The back of a robot's elbow is open, so that a motor can be fitted, and the motor's tail stands out of it. This part closes it. Datum: the middle of the opening, on the housing's flat back face.

- The opening is 60 mm wide and 91 high.
- Four M4 threads, 6 deep, at 40 mm to each side and 32 above and below.
- The motor's tail is 36 mm across, centred 21.7 mm below the datum, and stands out 17 mm. Its end is rounded by 3 mm. Tightening the motor's belt shifts it by up to 1.5 mm up or down.
- A bar that holds cables is screwed to the face. Seen from behind, it lies between 41 mm left and 14 right of the datum, and 4 to 25 above it. With its cable tie it stands out 7 mm.
- The elbow swings about a level axis 52 mm in front of the face and 25 mm above the datum, inside a hollow of 100 mm radius. Nothing may touch.
- Closed to IP40; removed with a hex key.
- 300 a year, with tooling under $10,000.

Height is squeezed from both sides: the motor's tail below, the swing above. The cap is 21 mm high with a 2.5 mm wall, which clears the tail's flat end by 1.5 mm. A plain box of that height would reach 103 mm from the elbow axis at its lower edge and strike the 100 mm hollow. So the top 9 mm lean in by 8 mm, and the edge passes at 98. The leaning wall clears the tail's rounded edge by 1.9 mm, and by 0.8 when the motor sits 1.5 mm lower.

The rim is 90 x 98 mm and lands outside the opening all round. Its wall clears the end of the cable bar by 1.3 mm.

It is moulded in ABS. To keep the tool cheap, everything draws in one direction: the skirt has 3° of draft, and the four screw heads lie in notches that are open to the sides and the top. The mould then simply opens and shuts, without side cores. The heads bear on bosses 5 mm above the face, so a 10 mm screw has 5 mm of thread.

The model, in CadQuery:

```python
"""Elbow cap."""

import math
import cadquery as cq

DRAFT = 1  # screw holes
MOULD_DRAFT, SHELL = 3, 2.5  # covers and caps: draft and wall
CLEARANCE = 4.5
CAP_HEAD = 7  # ISO 4762: head

ELBOW_CAP_SIZE = (90, 98, 12)
HEIGHT = 21
SKIRT = 12  # below the bevel
BEVEL = 8  # its width
SEAT = 5  # height that the screws bear on
SCREWS = (40, 32)
NOTCH = 12  # from the screw to the notch's outer centre


def cap_outline(grow=0):
    length, width, corner = ELBOW_CAP_SIZE
    return (
        cq.Sketch()
        .rect(length + 2 * grow, width + 2 * grow)
        .vertices()
        .fillet(corner + grow)
    )


def shell_body(wall=0):
    """A drafted skirt, a bevel and a flat top; with a wall, the room inside."""
    slope = math.atan2(BEVEL, HEIGHT - SKIRT)
    skirt = SKIRT - wall * math.tan(slope / 2)
    inset = skirt * math.tan(math.radians(MOULD_DRAFT))
    bevel = (
        cq.Workplane("XY", origin=(0, 0, skirt))
        .placeSketch(cap_outline(-wall - inset))
        .extrude(HEIGHT - wall - skirt, taper=math.degrees(slope))
    )
    return (
        cq.Workplane("XY")
        .placeSketch(cap_outline(-wall))
        .extrude(skirt, taper=MOULD_DRAFT)
        .union(bevel)
    )


def screw_notches(grow, start):
    """The notches that the screws' heads lie in, open to the side; grown by a wall, their bosses."""
    r = CAP_HEAD / 2 + 0.5 + grow
    return (
        cq.Workplane("XY", origin=(0, 0, start))
        .rarray(2 * SCREWS[0] + NOTCH, 2 * SCREWS[1], 2, 2)
        .slot2D(NOTCH + 2 * r, 2 * r)
        .extrude(HEIGHT + 1 - start, taper=-DRAFT)
    )


screw_holes = (
    cq.Workplane("XY")
    .rarray(2 * SCREWS[0], 2 * SCREWS[1], 2, 2)
    .circle(CLEARANCE / 2)
    .extrude(SEAT, taper=-DRAFT)
)

skin = shell_body().cut(screw_notches(0, SEAT)).cut(screw_holes)
room = shell_body(SHELL).cut(screw_notches(1.6, 0))

result = skin.cut(room)
```
